A cast robot foot is open underneath, and this part keeps hands, swarf and vermin out of the wiring room inside; 400 are needed a year. The opening is 300 mm across. Around it runs a milled seat 332 mm in diameter, facing down, 11 mm above the floor, with eight M5 threads on a 316 mm circle, the first at 22.5 degrees. Nothing, screw heads included, may touch the floor. The part carries no load but its own weight, and the hall is dry.

With no load to carry, a flat disc of 1.5 mm mild steel is enough. It is laser-cut in one pass, holes included, and zinc-plated against rust.

At 330 mm it has 1 mm of play all round in its seat and overlaps the opening by 15 mm. The eight 5.5 mm holes leave 4.25 mm of metal to the rim. They are about 121 mm apart, which holds the thin sheet against the seat.

Height decides the rest. The seat is 11 mm up, the sheet takes 1.5 and a low button head 2.75, so 6.75 mm stays free above the floor.

The part in CadQuery (millimetres):

```python
"""Floor plate. z = 0 is the face that lies against the seat, and z points down to the floor."""

import cadquery as cq

CLEARANCE = {3: 3.4, 4: 4.5, 5: 5.5, 6: 6.6, 8: 9, 10: 11, 12: 13.5}
FLOOR_PLATE_D = 330
FLOOR_PLATE_THICK = 1.5

result = (
    cq.Workplane("XY")
    .circle(FLOOR_PLATE_D / 2)
    .polarArray(316 / 2, 22.5, 360, 8)
    .circle(CLEARANCE[5] / 2)
    .extrude(FLOOR_PLATE_THICK)
)
```
